Cooling air for a vending machine's condenser enters through an opening in the kick panel at its foot. Four equal blades and a different bottom one cover it; this is the equal blade.

- Opening: 636 mm wide, 90 mm high, in a 1.21 mm steel panel that runs on at least 15 mm past each end.
- The blades sit against the panel's inner face, lower edges 18, 36, 54 and 72 mm above the opening's lower edge.
- Free depth behind the panel: 44 mm.
- Nobody looking level may see in, and mop water must run back out.
- The air gap between blades should stay above 5 mm.
- Loads: knocks from shoes and brooms.
- Needed: 4,000 a year.

One bend does the job. A front leg 8 mm high lies against the panel, and from its top the blade slopes back and up at 45 degrees, 14 mm each way. Its rear edge is then 22 mm above its lower edge. As the next blade starts at 18 mm, the two overlap by 4 mm and close the level line of sight. Water that lands on the slope runs forward and out.

Air passes between the slope and the lower edge of the blade above, where (18 - 8 - 1.21) / √2 = 6.2 mm stays free.

The blade is 660 mm long, so each end laps 12 mm behind the panel, and the flat leg gives the weld a seat there. I cut it by laser from the panel's own 1.21 mm galvanised steel, fold it, weld it in and powder coat it together with the panel.

Held only at its ends, the blade is too weak for knocks. Its section modulus about the weak axis, which lies nearly along the slope, is just 12 mm³. About 0.8 of a level push acts across that axis, so with fixed ends and 200 MPa a push in the middle bends the blade for good at 200 × 12 / (0.8 × 636 / 8) = 38 N. A shoe gives several times that. So I ask the kick panel's designer for three upright stays behind the blades, 159 mm apart: combs 118 mm high and 30 mm deep, cut from the same sheet, with 45 degree slots for the slopes and front edges that bear on the backs of the legs. They slide on down the slopes, which takes some 14 mm of height that the panel has no room for, so they are welded to the blades first. The whole set then goes in from behind, and the stays are welded to the panel above and below the opening, where it has 15 mm of height left. Each blade then takes about 150 N, and the toe of a shoe meets at least two. The blade itself keeps its plain shape, as the slots are all in the stays.

The model, in OpenSCAD:

```openscad
// Louvre.

$fn = 96;

THIN = 1.21;
WIDTH = 750;
LOUVRE_X = 57;

lip = 0;

half = WIDTH / 2 - LOUVRE_X + 12;

// The sheet folds through 45 degrees, with an inside radius of THIN
bend = [2 * THIN, 8 - 2 * THIN * tan(22.5)];  // centre of both radii
step = THIN * sqrt(0.5);

function arc(centre, r, from, to, n = $fn / 8) = [
    for (i = [0:n])
        let (a = from + (to - from) * i / n)
        centre + r * [cos(a), sin(a)]
];

module profile() {
    polygon(concat(
        [[14, 22]],
        arc(bend, 2 * THIN, 135, 180),
        [[0, -lip], [THIN, -lip]],
        arc(bend, THIN, 180, 135),
        [[14 + step, 22 - step]]
    ));
}

rotate([90, 0, 90])
    linear_extrude(height = 2 * half, center = true)
        profile();
```
